These are the gripping pieces of a 125 mm wide five-axis vise, one on each tower, 800 a year. Measure from the tower's seat and from the line of its two screw holes.

The seat runs 32 mm inward and 28 mm outward from that line. It has two M12 threads 50 mm apart, for M12 x 30 socket screws of class 12.9. On the same line is a cross slot 16 mm wide, with 93 mm of straight wall, 4.8 mm deep. Round it the seat is relieved 18 mm wide and 1.2 mm deep. The threads start at the slot's floor.

Work pushes outward with 35 kN. Raw blanks may be held by no more than 4 mm of their height; finished faces must not be marked. Turning the piece round should extend the range of widths. Customers' stops need M8 threads in the face and M6 in the ends.

Teeth that bite raw steel need hardness right through, so the jaw is O1 tool steel, milled, hardened and ground. It is 42 mm long and 33 mm high.

A blank rests on a 3 mm ledge at 29.5 mm. The jaw rises 3.5 mm above it and ends in a row of 25 sharp teeth, parted by 2.6 mm gullets. A second row faces the other way. Beside it a ground step 6 mm high holds finished work once the jaw is turned round. The plain front face is ground too.

A tenon 15.98 mm wide, on the line of the screws so that the jaw can reverse, takes the push at under 125 MPa. The grip tries to lift the toe with about 1,200 Nm; two M12 screws at 70 kN each resist with about 1,575 Nm. Their heads are sunk below the 20 mm high back. Three M8 holes in the face and an M6 in each end take the stops.

CAD program (CadQuery, mm):

```python
"""Top jaw: x from its plain front face, z from the tower's seat; the line of the screws is at x = 28.5."""

from math import radians, tan
import cadquery as cq

WIDTH = 125
GROUND_PLAY = 0.02
PITCH = {3: 0.5, 6: 1, 8: 1.25, 12: 1.75, 16: 1.5}
TAP_DRILL = {3: 2.5, 6: 5, 8: 6.8, 12: 10.2, 16: 14.5}
DRILL_PAST, MOUTH = 4, 0.5  # pitches drilled beyond a thread; chamfer at a hole's mouth
BOLT_D = 13
BOLT_HEAD_D = 20
RELIEF_H = 1.4
JAW_SCREW_Y = 25
JAW_TENON_W, JAW_TENON_L, JAW_TENON_H = 16, 104, 4.5  # on the line of the screws, so the jaw reverses; under 125 MPa at full force
PLINTH_W, PLINTH_H = 17.6, 0.8  # the tenon stands on it, and the ground seat ends at it
JAW_L, JAW_H, JAW_BACK_H, JAW_SCREW_X = 42, 33, 20, 28.5
GRIP_Z, GRIP_FRONT, GRIP_BACK, GRIP_BEVEL, GRIP_ANGLE = 29.5, 3, 15, 1.5, 60
STEP_X, STEP_Z, STEP_END, STEP_R, STEP_RELIEF = 18, 23.5, 21, 0.8, 0.8
TEETH, TOOTH_PITCH, GULLET_D = 25, 5, 2.6
JAW_HEAD_Z = 7.5
FACE_HOLE_Y, FACE_HOLE_Z, FACE_TAP = 31.5, 14, 10
END_HOLE_X, END_HOLE_Z, END_TAP = 12, 10, 10
TIP_Z = JAW_H - GRIP_BEVEL
UNDERCUT = (TIP_Z - GRIP_Z) / tan(radians(GRIP_ANGLE))


def tapped(body, plane, points, size, depth):
    """Blind tapped holes at the points of a plane."""
    face = cq.Workplane(plane)
    body = body.copyWorkplane(face).pushPoints(points).cskHole(size, size + 2 * MOUTH, 90, depth)
    return body.copyWorkplane(face).pushPoints(points).hole(TAP_DRILL[size], depth + DRILL_PAST * PITCH[size])


jaw = (
    cq.Workplane("XZ")
    .polyline([
        (0, 0), (JAW_L, 0), (JAW_L, JAW_BACK_H), (STEP_END, JAW_BACK_H), (STEP_END, STEP_Z),
        (STEP_X - STEP_RELIEF, STEP_Z), (STEP_X - STEP_RELIEF, STEP_Z + RELIEF_H), (STEP_X, STEP_Z + RELIEF_H),
        (STEP_X, GRIP_Z), (GRIP_BACK - UNDERCUT, GRIP_Z), (GRIP_BACK, TIP_Z), (GRIP_BACK - GRIP_BEVEL, JAW_H),
        (GRIP_FRONT + GRIP_BEVEL, JAW_H), (GRIP_FRONT, TIP_Z), (GRIP_FRONT + UNDERCUT, GRIP_Z), (0, GRIP_Z),
    ])
    .close()
    .extrude(WIDTH / 2, both=True)
    .edges("|Y")
    .edges(cq.selectors.NearestToPointSelector((STEP_END, 0, JAW_BACK_H)))
    .fillet(STEP_R)
)

# Gullets part the two sharp edges into teeth
gullets = (
    cq.Workplane("XY", origin=((GRIP_FRONT + GRIP_BACK) / 2, 0, GRIP_Z))
    .rarray(GRIP_BACK - GRIP_FRONT, TOOTH_PITCH, 2, TEETH - 1)
    .circle(GULLET_D / 2)
    .extrude(JAW_H - GRIP_Z)
)
jaw = jaw.cut(gullets)

tenon = cq.Workplane("XY", origin=(JAW_SCREW_X, 0, -JAW_TENON_H)).box(
    JAW_TENON_W - GROUND_PLAY, JAW_TENON_L, JAW_TENON_H, centered=(True, True, False)
)
plinth = cq.Workplane("XY", origin=(JAW_SCREW_X, 0, -PLINTH_H)).box(
    PLINTH_W, WIDTH, PLINTH_H, centered=(True, True, False)
)
jaw = jaw.union(plinth).union(tenon)

# The chamfer clears the fillet under an ISO 4762 head
head_seat = cq.Workplane("XY", origin=(JAW_SCREW_X, 0, JAW_HEAD_Z))
screws = [(0, -JAW_SCREW_Y), (0, JAW_SCREW_Y)]
jaw = jaw.cut(head_seat.pushPoints(screws).circle(BOLT_HEAD_D / 2).extrude(JAW_H))
jaw = jaw.copyWorkplane(head_seat).pushPoints(screws).cskHole(BOLT_D, BOLT_D + 2 * MOUTH, 90)

# Threads for work stops
front = cq.Plane(origin=(0, 0, FACE_HOLE_Z), xDir=(0, 1, 0), normal=(-1, 0, 0))
jaw = tapped(jaw, front, [(y, 0) for y in (-FACE_HOLE_Y, 0, FACE_HOLE_Y)], 8, FACE_TAP)
for side in (-1, 1):
    end = cq.Plane(origin=(END_HOLE_X, side * WIDTH / 2, END_HOLE_Z), xDir=(1, 0, 0), normal=(0, side, 0))
    jaw = tapped(jaw, end, [(0, 0)], 6, END_TAP)

result = jaw
```
